The rear of a hand-sized wire drive needs a closing cap. The drive's shell is a tube with a 62 mm bore and 76 mm outside. Take z from its end face, outward.

Three M4 set screws in the shell, 120° apart at z -5, press inward to hold the cap. The motor's encoder, 30 mm across and 8 mm off centre, stands 2 mm out of the shell. From its middle a ceramic wire tube, 4 mm across, reaches on to z 15.5 and spins with the motor's shaft, at up to 9000 rpm.

The wire enters 8 mm off centre, in line with the motor, through a conduit fitting with an M10 thread 10 mm long and a 14 mm hexagon. The motor's 4 mm lead comes from the motor's rear face, passes the encoder's side and leaves beside the wire through a grip sleeve for a 6.8 mm hole. Installers turn the cap by hand to line the entry up before locking it. Outdoors, with spatter. 100 a year.

A spigot of 61.95 mm, 10 mm long, centres the cap in the shell and puts the set screws at half its depth. Its wall is 4 mm, enough for the screws to press on.

Outside, the rim is 75 mm, just under the shell's 76, with a 14 mm band for the fingers. From there it cones down to a flat of 52 mm at z 26, which still seats the hexagon and the grip sleeve side by side. The end wall is 10 mm thick, so the M10 fitting has thread over its full length. The recess behind it ends at z 16, 0.5 mm clear of the spinning tube, and the fitting's thread ends flush there. The lead runs straight to its hole, 1.4 mm clear of the encoder. It is drawn taut before the cap is locked, as slack in the recess could reach the tube.

It is turned from 6061: spigot and recess in one chucking, so they run true, then the cone. The wire hole and the lead hole, 18.4 mm apart, follow in a jig.

The model, in FreeCAD:

```python
"""Drive cap. z from the shell's end."""

import FreeCAD as App
import Part
from FreeCAD import Vector

UP = Vector(0, 0, 1)
LEAD_HOLE_D = 6.8
WIRE_OFF = 8
SHELL_BORE = 62
CAP_D, CAP_KNURL_L, CAP_L, CAP_END_D, CAP_WALL, CAP_SPIGOT_L, CAP_LEAD_AT = 75, 14, 26, 52, 10, 10, (-4, 14)


def drill(shape, points, out, d, depth):
    """Holes into the face that looks toward out."""
    return shape.cut([Part.makeCylinder(d / 2, depth, Vector(*p), -out) for p in points])


def turn(profile):
    """Revolves (radius, z) corners about z."""
    points = [Vector(r, 0, z) for r, z in profile]
    face = Part.Face(Part.makePolygon(points + points[:1]))
    return face.revolve(Vector(0, 0, 0), UP, 360)


spigot, room = SHELL_BORE / 2 - 0.025, SHELL_BORE / 2 - 4
cap = turn([(room, -CAP_SPIGOT_L), (spigot - 0.5, -CAP_SPIGOT_L), (spigot, 0.5 - CAP_SPIGOT_L), (spigot, 0), (CAP_D / 2 - 1, 0), (CAP_D / 2, 1),
            (CAP_D / 2, CAP_KNURL_L), (CAP_END_D / 2, CAP_L), (0, CAP_L), (0, CAP_L - CAP_WALL), (room - 3, CAP_L - CAP_WALL), (room, CAP_L - CAP_WALL - 3)])
cap = drill(cap, [(WIRE_OFF, 0, CAP_L)], UP, 10, CAP_WALL)
cap = drill(cap, [(*CAP_LEAD_AT, CAP_L)], UP, LEAD_HOLE_D, CAP_WALL)

result = cap
Part.show(result)
```
